Please design the seat on which a sample tube rests at the bottom of its steel sleeve in a centrifuge. One shape must serve two tubes, because users swap them between runs.

Heights are from the sleeve's inner floor. The sleeve's bore is 17.5 mm, its bottom corner is rounded to 7.75 mm, and its mouth is at 92 mm.

- Conical tube: 4 mm across at the tip, widening evenly to 15.6 mm at 22 mm above it.
- Blood tube: 15.4 mm across with a round bottom. Its 18 mm cap starts 90 mm above that bottom and must not land on the sleeve's mouth.

A full tube weighs 22 g, centred about 120 mm from the rotor axis. At 366.5 rad/s it presses with 355 N. The part lifts out for cleaning and stands steam at 121 °C, water and ethanol. We need 72,000 a year.

Two seats lie one within the other. A cone with the conical tube's own taper starts 1 mm above the floor, and a wide dish of 8.5 mm radius above it takes the round bottom. The dish's radius is slightly larger than the blood tube's, so the tube finds the middle by itself.

The dish's lowest point would lie at 4 mm. That puts the blood tube's cap at 94 mm, 2 mm clear of the sleeve's mouth; on the bare floor the cap would land first.

The conical tip loads the rubber hardest. The cone is about 5.8 mm across where the dish cuts it, so 355 N over 26 mm² is 13 MPa. Hence a hard EPDM of 90 Shore A, which also stands steam. The sleeve supports it all round: the outside is 17.3 mm, 0.2 mm under the bore, and the bottom edge follows the sleeve's corner.

Compression moulding forms it in one piece, since nothing is undercut.

The part in build123d (millimetres):

```python
"""Cushion."""

from build123d import *

SLEEVE_BORE = 17.5
TIP_R, TIP_TAPER, CUSHION_T, DISH_R, DISH_Z = 2, 5.8 / 22, 1, 8.5, 4  # seats for the conical tube and for round bottoms
CUT = Mode.SUBTRACT


def outline(corners):
    """A face from corners (x, y) or (x, y, radius)."""
    with BuildSketch() as sketch:
        Polygon(*[c[:2] for c in corners], align=None)
        for x, y, radius in (c for c in corners if len(c) > 2 and c[2]):
            fillet(sketch.vertices().sort_by_distance((x, y, 0))[0], radius)
    return sketch.sketch


def turned(corners):
    """A solid about z from corners (r, z) or (r, z, radius)."""
    with BuildPart() as body:
        with BuildSketch(Plane.XZ):
            add(outline(corners))
        revolve(axis=Axis.Z)
    return body.part


r, top = SLEEVE_BORE / 2 - 0.1, DISH_Z + 4
with BuildPart() as cushion:
    add(turned([(0, 0), (r, 0, r - 0.9), (r, top), (TIP_R + TIP_TAPER * (top - CUSHION_T), top), (TIP_R, CUSHION_T, 1), (0, CUSHION_T)]))
    with Locations((0, 0, DISH_Z + DISH_R)):
        Sphere(DISH_R, mode=CUT)

result = cushion.part
```
